This block joins a belt pulley to the end of a linear axis's beam. Origin on the pulley's axis: x outward, y across, z up.

- Beam: face at x -30, M4 threads at y ±7.5, z -1 and -18.8; two 6 mm shafts protrude 4 mm at y ±18, z 11. Its side slots, z -15, must stay open to nuts.
- Pulley: 27 mm diameter, 23 wide. Bearings: 22 x 7 mm, from y ±13 to ±20, held by bore circlips.
- Belt: 18 mm wide, 9.4 to 13.1 mm above and below the axis.
- Cap: meets the block at x 0, 46 x 46 mm, z -24 to 22; M3 screws at y ±7.5, z 17.5; 4 mm dowels at (17.5, 16.5) and (-17.5, -18.5).
- Motor bracket, either side: M4 at x -18, z ±13.
- Bumper: 3.8 mm pegs at y ±5, z 18.1.

Belt pull reaches 460 N toward the beam. 1,200 a year.

The belt pulls the bearings into this half and presses it against the beam, so the material behind the bores carries the load and the cap only closes them. 6061-T6 mills cleanly and holds a bearing seat. At 46 x 46 x 30 mm the block comes from square bar in four set-ups on a three-axis mill: the beam's face, the cap's face and then, with the cap on, each side for the seats and the bracket's threads.

The 22 mm seats and their circlip grooves are bored with the cap dowelled on, because two separately bored halves would not make a round seat. The dowels are tight here and looser in the cap.

The pulley's room is 27 mm wide and 28.6 mm high and clears the flanges by about 0.7 mm. Two beam screws sit in counterbores inside it. The lower two pass right through from the cap.

The shaft sockets are slots, 7 mm wide and 6.1 mm high: they set the height closely and forgive scatter in the shafts' spacing. Notches 7 mm long open the beam's side slots to nuts.

CAD program (CadQuery, mm):

```python
"""End block."""

import cadquery as cq

CLEAR = {3: 3.4, 4: 4.5, 5: 5.5}
EDGE = 0.4  # broken edges and lead-ins
RAIL_W = 45
GUIDE_Y, GUIDE_Z = 18, 35
GUIDE_D = 6  # h6, for SG66 rollers
GUIDE_OUT = 4  # the shafts run on into the blocks as dowels
SOCKET_W, SOCKET_H, SOCKET_DEEP = GUIDE_D + 1, GUIDE_D + 0.1, GUIDE_OUT + 0.3  # their slots allow for the extrusion's scatter in width
SLOT_Z = 9
SLOT_ROOM = 10.8
SLOT_DEEP = 6.2
PORT_Y, PORT_LOW_Z, PORT_HIGH_Z = 7.5, 5.2, 23  # M4 screw ports
BELT_W = 18
PULLEY_FACE = BELT_W + 2
FLANGE_T = 1.5
PULLEY_L = PULLEY_FACE + 2 * FLANGE_T
AXLE_Z = 24
BEARING_D = 22
BEARING_W = 7
ABUTMENT_L = 1.5
BEARING_Y = PULLEY_L / 2 + ABUTMENT_L
CLIP_Y = BEARING_Y + BEARING_W
CLIP_GROOVE_D = 23
CLIP_GROOVE_W = 1.1
BLOCK_L = 30
BLOCK_W = 46
BLOCK_H = 46
BLOCK_R = 1
DOWEL_D = 4
DOWEL_IN = 6
DOWELS = [(17.5, 16.5), (-17.5, -18.5)]  # unequal, so that the cap goes on one way only
DOWEL_TIGHT = DOWEL_D - 0.02
DOWEL_DRILL, DOWEL_SPARE = DOWEL_D - 0.2, 0.6  # the reamer runs on past the pin, and the drill past the reamer
ROOM_W, ROOM_H, ROOM_DEEP, ROOM_R = PULLEY_L + 4, 28.6, 14.5, 2.5  # round the pulley; its corners clear the flanges over the shaft's end float
PASS_W, PASS_H, PASS_Z = 23, 5.6, 11.4  # belt passages above and below the axis
SIDE_X, SIDE_Z, SIDE_THREAD = 18, 13, 7.5  # M4, for the bracket on either side
TIE_Z = 17.5
TIE_THREAD = 7
SINK_D = 7.5
BLOCK_GRIP = 10
NOTCH_L, NOTCH_R = 7, 2.5  # lets nuts into the side slots
PEG_Y = 5
PEG_Z = -3.9
PEG_L = 5
PEG_HOLE_D, PEG_HOLE_L = 3.5, PEG_L + 1.5
BOTH = (1, -1)
PORTS = [(s * PORT_Y, z) for z in (PORT_LOW_Z, PORT_HIGH_Z) for s in BOTH]


def housing_half(length, way, dowel_hole, dowel_in):
    """What block and cap share: the outside, half the pulley's room, half of each bearing seat and circlip groove, two dowel holes, and four threads for the bracket."""
    half = (
        cq.Workplane("YZ", origin=(0, 0, BLOCK_H / 2 - AXLE_Z))
        .rect(BLOCK_W, BLOCK_H)
        .extrude(way * length)
        .edges("|X")
        .fillet(BLOCK_R)
        .faces("|X")
        .edges()
        .chamfer(EDGE)
    )
    room = cq.Workplane("YZ").rect(ROOM_W, ROOM_H).extrude(way * ROOM_DEEP).edges("|X").fillet(ROOM_R)
    seats = (
        cq.Workplane("XY")
        .polyline([
            (0, 0),
            (BEARING_D / 2, 0),
            (BEARING_D / 2, CLIP_Y),
            (CLIP_GROOVE_D / 2, CLIP_Y),
            (CLIP_GROOVE_D / 2, CLIP_Y + CLIP_GROOVE_W),
            (BEARING_D / 2, CLIP_Y + CLIP_GROOVE_W),
            (BEARING_D / 2, BLOCK_W / 2 - 0.3),
            (BEARING_D / 2 + 0.3, BLOCK_W / 2),
            (0, BLOCK_W / 2),
        ])
        .close()
        .revolve(360, (0, 0, 0), (0, 1, 0))
        .mirror("XZ", union=True)
    )
    half = half.cut(room).cut(seats)
    for side in BOTH:
        threads = (
            cq.Workplane("XZ", origin=(0, side * BLOCK_W / 2, 0))
            .pushPoints([(way * SIDE_X, SIDE_Z), (way * SIDE_X, -SIDE_Z)])
            .circle(4 / 2)
            .extrude(side * SIDE_THREAD)
        )
        half = half.cut(threads)
    dowels = cq.Workplane("YZ").pushPoints(DOWELS)
    reamed = dowels.circle(dowel_hole / 2).extrude(way * (dowel_in + DOWEL_SPARE))
    half = half.cut(reamed)
    drilled = (
        cq.Workplane("YZ")
        .pushPoints(DOWELS)
        .circle(DOWEL_DRILL / 2)
        .extrude(way * (dowel_in + 2 * DOWEL_SPARE))
    )
    return half.cut(drilled)


def pair(y, z):
    return [(y, z), (-y, z)]


inner = cq.Plane.named("YZ", origin=(-BLOCK_L, 0, 0))
block = housing_half(BLOCK_L, -1, DOWEL_TIGHT, DOWEL_IN)

passages = (
    cq.Workplane(inner)
    .pushPoints([(0, PASS_Z), (0, -PASS_Z)])
    .rect(PASS_W, PASS_H)
    .extrude(BLOCK_L)
    .edges("|X")
    .fillet(NOTCH_R)
)
screws = (
    cq.Workplane(inner)
    .pushPoints([(y, z - AXLE_Z) for y, z in PORTS])
    .circle(CLEAR[4] / 2)
    .extrude(BLOCK_L)
)
sinks = (
    cq.Workplane(inner)
    .workplane(offset=BLOCK_GRIP)
    .pushPoints(pair(PORT_Y, PORT_HIGH_Z - AXLE_Z))
    .circle(SINK_D / 2)
    .extrude(BLOCK_L)
)
ties = cq.Workplane("YZ").pushPoints(pair(PORT_Y, TIE_Z)).circle(3 / 2).extrude(-TIE_THREAD)
block = block.cut(passages).cut(screws).cut(sinks).cut(ties)

# for the shafts' ends
sockets = (
    cq.Workplane(inner)
    .pushPoints(pair(GUIDE_Y, GUIDE_Z - AXLE_Z))
    .slot2D(SOCKET_W, SOCKET_H)
    .extrude(SOCKET_DEEP)
)
block = (
    block.cut(sockets)
    .faces("<X")
    .edges()
    .filter(
        lambda e: abs(abs(e.Center().y) - GUIDE_Y) < SOCKET_W / 2
        and abs(e.Center().z - (GUIDE_Z - AXLE_Z)) < SOCKET_H
    )
    .chamfer(EDGE)
)

notches = (
    cq.Workplane(inner)
    .pushPoints(pair(RAIL_W / 2, SLOT_Z - AXLE_Z))
    .rect(2 * SLOT_DEEP, SLOT_ROOM)
    .extrude(NOTCH_L)
    .edges("|X")
    .fillet(NOTCH_R)
)
pegs = (
    cq.Workplane(inner)
    .pushPoints(pair(PEG_Y, BLOCK_H - AXLE_Z + PEG_Z))
    .circle(PEG_HOLE_D / 2)
    .extrude(PEG_HOLE_L)
)
result = block.cut(notches).cut(pegs)
```
